As a laboratory gantry's mast travels 612 mm sideways, this bracket pulls the moving end of its cable chain along. It fixes to the flat front of the mast's 70 mm wide neck, where two M4 threads sit 12 mm apart, one above the other; from their midpoint, the chain's 24 mm wide end hangs from a level face 19 mm up, with its centreline 41 mm in front and two M3 screws in plain holes, 8 mm apart front to back, 5 mm to the left, and the cables that leave it need a tie 12 mm to the right. A drive belt crosses 25 mm above the midpoint, the load is a share of an 85 g chain and its cables, and yearly demand is 150.

What limits this part is height: only 6 mm lies between the chain's fixing face and the belt that crosses above. A sheet bracket suits that. At 2 mm thick it leaves 4 mm under the belt, enough for low screw heads, and the light chain needs no more.

It is laser-cut from DC01 steel and bent once into an angle, 36 mm wide. The upright leg lies on the mast with two 4.5 mm holes for M4 screws. One above the other, they resist the tipping pull of the chain, which hangs 41 mm in front.

The level leg reaches 53 mm forward and ends flush with the chain's front side, so the chain's end is backed over its full width. The chain's screws go in from above and take nuts beneath its end, as the holes in both parts are plain. Beside the chain's two holes is a second pair for a cable tie. The tie takes the strain where the cables leave the chain, so that bending doesn't reach their plugs.

CAD program (build123d, mm):

```python
"""Tow bracket. Tows the cable chain's moving end.

The midpoint of the mast's two M4 threads lies at x -39, y 72, z 553; front is -Y and up is +Z.
"""

from build123d import *

UP, DOWN, FRONT, BACK, RIGHT, LEFT = Rot(0, 0, 0), Rot(180, 0, 0), Rot(90, 0, 0), Rot(-90, 0, 0), Rot(0, 90, 0), Rot(0, -90, 0)
ABOVE, BELOW = (Align.CENTER, Align.CENTER, Align.MIN), (Align.CENTER, Align.CENTER, Align.MAX)
CUT = Mode.SUBTRACT


def row(pitch, count=2, middle=0):
    return [middle + pitch * (k - (count - 1) / 2) for k in range(count)]


def grid(xs, ys, zs, face=UP, frame=UP):
    """A place at each x, y and z (one size or several), looking the way of face."""
    xs, ys, zs = (v if isinstance(v, (list, tuple)) else [v] for v in (xs, ys, zs))
    return [frame * Pos(x, y, z) * face for x in xs for y in ys for z in zs]


HEIGHT = 648
BASE_TOP = 56
FRAME_Z = 597
BASE_SKIN = 8
FRAME_T = 10
CAP_WALL = 3
FRAME_TOP = FRAME_Z + FRAME_T
POST_FACE = 52
SHEET = 1.5
BRACKET_T = 2
DIAGONAL = Rot(0, 0, 45)
DECK_T = 4
PLACE_PITCH = 101
HEAD_Y = -62
LOCATOR_T = 1.5
LEAF_X = (22.5, 40)
LEAF_T = 0.5
LEAF_WASHER_T = 0.3
STRIPPER_Z = 208
BLOCK_Z = 212
BLOCK_TOP = 234
SEAL_TOP = 240
PISTON_HEAD = 5
ASPIRATE, BLOW_OUT, EJECT = 16, 2, 13
PISTON_Z = SEAL_TOP + EJECT + BLOW_OUT
DRIVE_Z, DRIVE_TOP, NUT_L, PLATE = PISTON_Z + PISTON_HEAD, PISTON_Z + 31, 18, 10
MOTOR_PLATE_Z = DRIVE_TOP + NUT_L + ASPIRATE
BLOCK_Y = (-45, 48)
STRIPPER_COLUMNS = grid(row(118), row(54), 0)
GRIPPER_X = -150
SLIDE_Y, SLIDE_TOP, MAST_X, MAST_Y, MAST_TOP = (48, 56), 390, (-195.3, 84.3), (72, 90), 490.3
SLIDE_SCREW_X = row(118) + row(44)
NECK_X = -39
LEG_X, LEG_Z = (-190.3, -96), 148.7
OVERRUN = 2
LIFT_Y = 38
SHELF_Z = SLIDE_TOP + PLATE + NUT_L + OVERRUN
COVER_WALL = 2.5
COVER_SCREW_Y = 78
JAW_BASE_Z = 234
JAW_X = (-14, 40)
JAW_Z = 219.25
JAW_T = 9.5
JAW_RUNNER_Y = 25
FINGER_T = 2.5
RAILS = {20: (17.5, 60, 6, 9.5, 8.5), 15: (10, 40, 3.5, 6, 4.5), 9: (6.5, 20, 3.5, 6, 3.5)}  # width: height, pitch, hole, counterbore, its depth
RUNNERS = {20: (77.5, 44, 4.6, 30, 36, 32, 5, 6), 15: (58.8, 32, 4, 16, 25, 25, 3, 4), 9: (28.9, 20, 2, 10, 10, 15, 3, 3)}  # length, width, gap, top, pitches, thread, depth
MOTORS = {23: (56.4, 56, 47.14, 38.1), 17: (42.3, 48, 31, 22)}  # NEMA size: side, length, screw pitch, pilot
END_STOP = 10
TIE_ARM = 9
BELT_T = 1.2
CHAIN_R = 28
CHAIN_H = 15
CHAIN_END = 20
X_CENTRES = 672
Y_CENTRES = 390
BEAM_Y = (58, 78)
BEAM_Z = (491, 567)
X_RAIL_Z = 553
X_BELT_Z = 519
FOOT_T = 30
Y_MOTOR_Y = 225
MOTOR_BLOCK_H = 35
SPACER_L = 8
IDLER_L = 13
X_IDLER = Pos(-X_CENTRES / 2, BEAM_Y[0], X_BELT_Z) * FRONT
Y_IDLER = Pos(0, Y_MOTOR_Y - Y_CENTRES, FRAME_Z) * Rot(0, 0, 90) * DOWN
CLAMP_T = 12
ARM_L = 110
TROUGH_TOP = 500
X_CHAIN_Y = -31
ARMS = grid(row(716), BEAM_Y[0], 511, FRONT)
ANCHOR_X, Y_CHAIN_Y, CHAIN_SPAN = 278, -88, 2 * CHAIN_R + CHAIN_H + 1
TOWER_X = ANCHOR_X - CHAIN_SPAN
TRAY_X = (-270, 25)
BOARD_T = 1.6
CAP_PILLARS = grid(row(310, 3), row(200), HEIGHT - CAP_WALL)
CAP, BUTTON, SUNK, PAN, THUMB = "ISO4762 M", "ISO7380 M", "ISO10642 M", "ISO7045 M", "thumb screw M"
CLEARANCE, COUNTERBORE = {2: 2.2, 3: 3.4, 4: 4.5, 5: 5.5, 6: 6.6}, {3: 6.5, 4: 8, 5: 10, 6: 11}
SCREWS = {
    "Post screw": (CAP, 6, 25, BASE_SKIN - 1, grid(43.5, row(32), BASE_TOP, DOWN, DIAGONAL)),
    "Frame screw": (CAP, 6, 25, FRAME_T, grid(43.5, row(32), FRAME_Z, UP, DIAGONAL)),
    "Strip screw": (BUTTON, 3, 6, SHEET, grid(POST_FACE - SHEET, row(18), row(200, 3, 275), RIGHT, DIAGONAL)),
    "Fascia screw": (BUTTON, 4, 10, SHEET, grid(row(170, 3), 10.5, FRAME_Z, DOWN)),
    "Cap screw": (SUNK, 3, 8, CAP_WALL, CAP_PILLARS),
    "Deck screw": (BUTTON, 5, 10, DECK_T / 2, grid((-290, 206), (-225, 116), BASE_TOP)),
    "Locator screw": (BUTTON, 4, 6, LOCATOR_T, grid(0, row(PLACE_PITCH), 0)),
    "Leaf screw": (PAN, 2, 2, LEAF_T + LEAF_WASHER_T, grid(row(10, 2, sum(LEAF_X) / 2), 52, LOCATOR_T)),
    "X rail screw": (CAP, 5, 20, 9, grid(row(RAILS[20][1], 12), 0, 0)),
    "Y rail screw": (CAP, 5, 18, 9, grid(row(RAILS[20][1], 5), 0, 0)),
    "Lift rail screw": (CAP, 3, 12, 5.5, grid(row(RAILS[15][1], 5), 0, 0)),
    "Jaw rail screw": (CAP, 3, 10, 3, grid(row(RAILS[9][1], 5), 0, 0)),
    "X runner screw": (CAP, 5, 18, 12.8, grid(*map(row, RUNNERS[20][4:6]), RUNNERS[20][3])),
    "Y runner screw": (CAP, 5, 35, FOOT_T, grid(*map(row, RUNNERS[20][4:6]), RUNNERS[20][3])),
    "Lift runner screw": (CAP, 3, 8, 4.5, grid(*map(row, RUNNERS[15][4:6]), RUNNERS[15][3])),
    "Jaw runner screw": (CAP, 3, 12, JAW_T, grid(*map(row, RUNNERS[9][4:6]), RUNNERS[9][3])),
    "Beam screw": (CAP, 6, 25, 13.5, grid(0, BEAM_Y[1], (544, 558), FRONT)),
    "Motor screw": (CAP, 4, 10, 5, grid(row(MOTORS[23][2]), row(MOTORS[23][2]), 0, DOWN)),
    "Jaw motor screw": (CAP, 3, 10, 6, grid(row(MOTORS[17][2]), row(MOTORS[17][2]), 0)),
    "Motor block screw": (CAP, 5, 12, 4.5, grid(0, row(43), MOTOR_BLOCK_H)),
    "X idler screw": (CAP, 5, 50, SPACER_L + IDLER_L, [X_IDLER]),
    "Y idler screw": (CAP, 5, 40, SPACER_L + IDLER_L, [Y_IDLER]),
    "Clamp screw": (CAP, 3, 30, 24, grid(row(8), CLAMP_T / 2, 0)),
    "Belt screw": (CAP, 3, 20, CLAMP_T + BELT_T, grid(row(21), -BELT_T, (7, 24), BACK)),
    "Trough screw": (BUTTON, 5, 10, BRACKET_T, [p * Pos(0, 0, ARM_L) for p in ARMS]),
    "Chain screw": (BUTTON, 3, 5, 2.5, grid(-CHAIN_END / 2, row(8), 0)),
    "Anchor screw": (BUTTON, 4, 10, BRACKET_T, grid(ANCHOR_X + 14, row(18, 2, Y_CHAIN_Y + 18), FRAME_TOP)),
    "Tower screw": (BUTTON, 4, 10, BRACKET_T, grid(row(12, 2, TOWER_X - 20), sum(BEAM_Y) / 2, BEAM_Z[1])),
    "Tow bracket screw": (BUTTON, 4, 10, BRACKET_T, grid(NECK_X, MAST_Y[0], row(12, 2, X_RAIL_Z), FRONT)),
    "End stop screw": (BUTTON, 5, 16, END_STOP + 1, [UP]),
    "Shelf screw": (CAP, 5, 30, MAST_Y[1] - MAST_Y[0], grid((-177, -153, -60, 40), MAST_Y[0], SHELF_Z + PLATE / 2, BACK)),
    "Nut screw": (CAP, 3, 10, 4, [Rot(0, 0, a) * Pos(10, 0) for a in range(45, 360, 90)]),
    "Nut bracket screw": (CAP, 4, 20, PLATE, grid(row(34), sum(SLIDE_Y) / 2 - LIFT_Y, -PLATE)),
    "Block screw": (CAP, 4, 12, 3.6, grid(SLIDE_SCREW_X, SLIDE_Y[0], (BLOCK_Z + 6, BLOCK_TOP - 6), BACK)),
    "Motor plate screw": (CAP, 4, 12, 3.6, grid(SLIDE_SCREW_X, SLIDE_Y[0], MOTOR_PLATE_Z + PLATE / 2, BACK)),
    "Seal plate screw": (CAP, 3, 8, 2.5, grid(row(30, 4), row(80), BLOCK_TOP)),
    "Piston plate screw": (CAP, 3, 12, 7.5, grid(row(120), row(74), DRIVE_Z) + grid(row(50), row(79), DRIVE_Z)),
    "Stripper screw": (SUNK, 3, 10, BLOCK_Z - STRIPPER_Z, [p * Pos(0, 0, BLOCK_Z) * DOWN for p in STRIPPER_COLUMNS]),
    "Housing screw": (BUTTON, 3, 8, COVER_WALL, grid(row(80), BLOCK_Y[0], MOTOR_PLATE_Z + PLATE / 2, FRONT)),
    "Thumb screw": (THUMB, 3, 8, COVER_WALL, grid(9, BLOCK_Y[0], 226, FRONT)),
    "Jaw base screw": (CAP, 4, 16, 8, grid((-26, 30), SLIDE_Y[0], JAW_BASE_Z + PLATE / 2, BACK)),
    "Finger screw": (SUNK, 3, 8, FINGER_T, grid(row(9), JAW_Z, 0)),
    "Spring screw": (CAP, 3, 16, 9, grid(JAW_X[0], JAW_RUNNER_Y, 0, LEFT)),
    "Shell screw": (SUNK, 3, 8, COVER_WALL + 0.2, grid((-29, 40), COVER_SCREW_Y, LEG_Z, DOWN) + grid(MAST_X[0] - GRIPPER_X, COVER_SCREW_Y, 476, LEFT) + grid(50, COVER_SCREW_Y, MAST_TOP)),
    "Cover screw": (SUNK, 3, 8, COVER_WALL + 0.2, grid(MAST_X[1], COVER_SCREW_Y, (275, 470), RIGHT) + grid(16, COVER_SCREW_Y, MAST_TOP)),
    "Panel screw": (SUNK, 3, 8, COVER_WALL + 0.2, grid(LEG_X[0] - GRIPPER_X, COVER_SCREW_Y, (185, 300), LEFT) + grid(MAST_X[0] - GRIPPER_X, COVER_SCREW_Y, 448, LEFT)),
    "Tray screw": (BUTTON, 4, 10, BRACKET_T, grid((TRAY_X[0] + 8, TRAY_X[1] - 8), (133, 250), FRAME_TOP)),
    "Supply screw": (BUTTON, 3, 4, BRACKET_T, grid(row(117), row(77), 0, DOWN)),
    "Board screw": (BUTTON, 3, 6, BOARD_T, [UP]),
    "Mount screw": (BUTTON, 3, 6, 2, grid(TIE_ARM, 0, 0)),
    "Short mount screw": (BUTTON, 3, 5, 2, grid(TIE_ARM, 0, 0)),
}


def holes(places, d, z0, z1):
    with Locations([p * Pos(0, 0, z0) for p in places]):
        Cylinder(d / 2, z1 - z0, align=ABOVE, mode=CUT)


def spots(screw, frames=(UP,)):
    return [frame * p for frame in frames for p in SCREWS[screw][4]]


def cleared(screw, frames=(UP,), sink=0):
    standard, d, _, grip, _ = SCREWS[screw]
    holes(spots(screw, frames), CLEARANCE[d], 0, grip)
    if sink:
        holes(spots(screw, frames), COUNTERBORE[d], grip, grip + sink)
    if standard == SUNK:
        with Locations([p * Pos(0, 0, grip) for p in spots(screw, frames)]):
            Cone(0, 1.12 * d, 1.12 * d, align=BELOW, mode=CUT)


def folded(plane, inside, thickness, width, radius=None):
    """Sheet bent along a line of corners, the metal on its right, centred on the plane."""
    with BuildPart() as part:
        with BuildSketch(plane):
            with BuildLine():
                FilletPolyline(*inside, radius=radius or thickness)
                offset(amount=thickness, side=Side.RIGHT)
            make_face()
        extrude(amount=width / 2, both=True)
    return part.part


z, y, back = TROUGH_TOP + CHAIN_SPAN, X_CHAIN_Y - HEAD_Y, MAST_Y[0] - BRACKET_T
with BuildPart() as bracket:
    add(folded(Plane.YZ.offset(NECK_X), [(back, z - 32), (back, z), (y - 12, z)], BRACKET_T, 36))
    cleared("Tow bracket screw")
    holes(grid((NECK_X - 5, NECK_X + 12), row(8, 2, y), z), 3.4, 0, BRACKET_T)

result = bracket.part
```
